Between the copper and the steel of each motor tooth there must be insulation that stands up to 325 V peaks and about 120 °C. One piece covers one side of a tooth on a stack 54 mm long. In section, measured sideways from the tooth's middle line and along that line from the motor's axis, the steel runs along the flank at 7.5 mm from 55.4 to 72.5 mm, turns square outward to 15 mm, then slopes 4.5 mm back toward the axis to the joint with the next segment, 18.8 mm to the side at 70.0 mm along. At the inner end it slopes to 11.5 mm to the side at 53.2 mm along. Steel corners are rounded to 0.75 mm. The winding leaves 0.3 mm beside the flank. Moulded insulators, flush with the flank, continue the tooth at both ends of the stack, and that seam must be covered. Each motor takes 24, so 144,000 are needed a year.

I use a laminate of polyester film and fleece 0.25 mm thick, which fits the 0.3 mm beside the flank and insulates far beyond 325 V. It is a developable strip, so a steel-rule die cuts it flat and it is folded hot over a form; so thin a wall would be hard to mould over this length.

The strip follows shoe, flank and yoke in one piece, so no seam lies under the coil. Its folds are 0.75 mm outside and 0.5 mm inside, matching the steel's corners. It stops 0.45 mm short of the segment joint, so that it isn't pinched when the segments close. At 59 mm long it laps the moulded insulators by 2.5 mm at each end, which covers the seam where wire could otherwise reach the edge of the stack.

CAD program (FreeCAD, mm):

```python
"""Slot liner."""

import math
import FreeCAD as App
import Part
from FreeCAD import Vector

TEETH = 12
SHEET = 0.5
SHEETS = 108
STACK = SHEET * SHEETS
TOOTH_W = 15
YOKE_X = 72.5
YOKE_KNEE = 15
SHOE_ROOT, SHOE_EDGE, SHOE_W = 55.4, 53.2, 23
LINER_T, LINER_BEND, LINER_LAP = 0.25, 0.5, 2.5  # the liner laps the insulator at each end of the stack


def polar(r, angle):
    return r * math.cos(math.radians(angle)), r * math.sin(math.radians(angle))


def liner_line():
    """The liner's outside: along the yoke from its joint, the tooth and the shoe."""
    knee, joint = Vector(YOKE_X, YOKE_KNEE, 0), Vector(*polar(YOKE_X, 180 / TEETH), 0)
    return [joint + (knee - joint) * 0.1, knee, Vector(YOKE_X, TOOTH_W / 2, 0), Vector(SHOE_ROOT, TOOTH_W / 2, 0), Vector(SHOE_EDGE, SHOE_W / 2, 0)]


def bent_line(points, depth):
    """The edges of the line with its bends, at a depth into the liner from its outside."""
    normals = [Vector(b.y - a.y, a.x - b.x, 0).normalize() for a, b in zip(points, points[1:])]
    radius = LINER_BEND + LINER_T
    edges = []
    start = points[0] + normals[0] * depth
    for corner, n1, n2 in zip(points[1:-1], normals, normals[1:]):
        centre = corner + (n1 + n2) * (radius / (1 + n1.dot(n2)))
        a, middle, b = [centre - n * (radius - depth) for n in (n1, (n1 + n2).normalize(), n2)]
        edges += [Part.LineSegment(start, a).toShape(), Part.Arc(a, middle, b).toShape()]
        start = b
    edges.append(Part.LineSegment(start, points[-1] + normals[-1] * depth).toShape())
    return edges


LINER_L = STACK + 2 * LINER_LAP

outside = bent_line(liner_line(), 0)
inside = bent_line(liner_line(), LINER_T)
yoke_end = Part.LineSegment(inside[0].Vertexes[0].Point, outside[0].Vertexes[0].Point).toShape()
shoe_end = Part.LineSegment(outside[-1].Vertexes[-1].Point, inside[-1].Vertexes[-1].Point).toShape()
profile = Part.Face(Part.Wire(outside + [shoe_end] + inside[::-1] + [yoke_end]))
liner = profile.extrude(Vector(0, 0, LINER_L))

result = liner
Part.show(result)
```
